A leak detector, gauge or purge line is clamped to the end of a thin side branch on a vacuum pipe. This part is the port it is clamped to.

The port follows KF25 (ISO 2861): 40 mm across, a 3 mm rim, a back sloping at 15 degrees for the clamp, and a centring recess 26.2 mm across and 2.5 mm deep. The branch tube comes from behind on the same axis. It is 316L, 9.53 mm outside and 7.6 mm inside, and its square end lies 2.5 mm behind the seal face.

The joint to the tube must be helium tight and leave no gap open to the vacuum, which reaches 1e-8 mbar. The seal face has to stay flat after joining. Someone may lean on the port with 100 N, at worst on the edge of its rim. Nitrogen and helium pass through at 0 to 65 °C. Plan for 300 a year.

A seal face only a few millimetres from a joint must not warp when the joint is made. I turn the flange from 304 bar, which welds well to the 316L tube, and slip it over the tube through a 9.6 mm hole.

The tube ends level with the recess's floor, so the weld runs round its mouth on the vacuum side. A moat 1 mm deep, out to 19 mm across, leaves a lip 0.95 mm thick round the tube. The tube's own wall is 0.965 mm, so both edges melt together with little heat, and the moat hinders that heat on its way to the seal face.

A collar 1 mm high on the back lengthens the hole to 3.5 mm and helps to hold the flange square for welding.

A 100 N push on the rim's edge acts 20 mm off the axis and bends the tube at the weld to 2,000 / 50.6 = 40 MPa. Under the moat the flange is 1.5 mm thick. I haven't worked out that web, so it should be tested with the same push.

The part in OpenSCAD (millimetres):

```openscad
// KF flange.

$fn = 96;

EDGE = 0.3;  // broken edges
CHAMFER = 0.5;
CLAMP_ANGLE = 15;
TUBE_HOLE = 9.6;
KF_D = 40;
KF_RIM = 3;
KF_T = 5;
KF_RECESS_D = 26.2;
KF_RECESS = 2.5;
KF_HEEL_D = KF_D - 2 * (KF_T - KF_RIM) / tan(CLAMP_ANGLE);
MOAT_D = 19;  // keeps the weld's heat off the seal face
MOAT_DEPTH = 1;
KF_LIP_D = 11.5;
KF_COLLAR = 1;

// Revolves an outline of [diameter, place along the axis].
module turned(points) {
    rotate_extrude()
        polygon([for (p = points) [p[0] / 2, p[1]]]);
}

turned([
    // outer rim and clamp face
    [KF_RECESS_D + 2 * EDGE, 0],
    [KF_D - 2 * EDGE, 0],
    [KF_D, EDGE],
    [KF_D, KF_RIM],
    [KF_HEEL_D, KF_T],
    // collar
    [KF_LIP_D, KF_T],
    [KF_LIP_D, KF_T + KF_COLLAR - CHAMFER],
    [KF_LIP_D - 2 * CHAMFER, KF_T + KF_COLLAR],
    // tube hole
    [TUBE_HOLE, KF_T + KF_COLLAR],
    [TUBE_HOLE, KF_RECESS],
    // moat
    [KF_LIP_D, KF_RECESS],
    [KF_LIP_D, KF_RECESS + MOAT_DEPTH],
    [MOAT_D, KF_RECESS + MOAT_DEPTH],
    [MOAT_D, KF_RECESS],
    // recess
    [KF_RECESS_D, KF_RECESS],
    [KF_RECESS_D, EDGE],
]);
```
